- Passes the push of a central threaded adjuster to the outer ring of a motor's rear bearing.
- Datum: the bearing's rear face, on the axis.
- Bearing: 24 mm outside. The inner ring, up to 17.9 mm, turns; the shields lie outside it. Only the outermost part, from 21.6 mm, may be touched.
- Adjuster: M15, with a flat end between 12.1 and 13.9 mm across, about 2.2 mm behind the datum.
- Housing: bore 24 mm, closed 3.4 mm behind the datum; 0.8 mm of that must stay free for scatter.
- The shaft's end, 11.4 mm across, turns inside and reaches 2.2 mm back.
- Load: 150 N and a light preload; the part itself stands still.
- It is dropped in by hand, and nobody can see afterwards which way up it lies. 10,000 a year.

The push comes in near the middle and must leave at the rim, so the part is a stiff flat ring. Of the 3.4 mm of height, 0.8 must stay free, and I use the other 2.6.

Each face is cut back 0.4 mm inside 21.6 mm. On the bearing side, this keeps the ring off the shields and the turning inner ring. On the other side the adjuster presses on the floor of the same recess. Since both faces are alike, the ring can't be fitted the wrong way up. A web 1.8 mm thick is left between the recesses.

The outside is 23.9 mm, so that it slides freely in the housing. The 12.1 mm bore clears the turning shaft by 0.35 mm a side.

I turn it from free-cutting steel bar. It is simple round work, and steel bends less than aluminium or brass at this thickness. It is blackened against rust.

The model, in build123d:

```python
"""Pressure ring."""

from build123d import *

LEAD_IN = 0.3
LIP_BORE_D = 21.6  # bears on the outer ring only
BEARING_D = 24
ADJUSTER_RECESS_D = 12.1  # keeps clear of the shaft's nose
RING_T = 2.6
RING_PLAY = 0.1
RING_RELIEF = 0.4  # in both faces, so that it works either way up


def rounded(points, plane=Plane.XY):
    """A polygon from (x, y) and (x, y, corner radius)."""
    with BuildSketch(plane) as sketch:
        Polygon(*[p[:2] for p in points], align=None)
        for x, y, radius in (p for p in points if len(p) == 3):
            fillet(sketch.vertices().sort_by_distance((x, y, 0))[0], radius)
    return sketch.sketch


def section(points):
    """Half section through the axis, from (radius, height) and (radius, height, corner radius)."""
    return rounded(points, Plane.XZ)


outer, rim, bore = (BEARING_D - RING_PLAY) / 2, LIP_BORE_D / 2, ADJUSTER_RECESS_D / 2
half = [(bore, RING_RELIEF), (rim, RING_RELIEF), (rim, 0), (outer - LEAD_IN, 0), (outer, LEAD_IN)]
with BuildPart() as ring:
    revolve(section([*half, *[(r, RING_T - z) for r, z in reversed(half)]]), Axis.Z)

result = ring.part
```
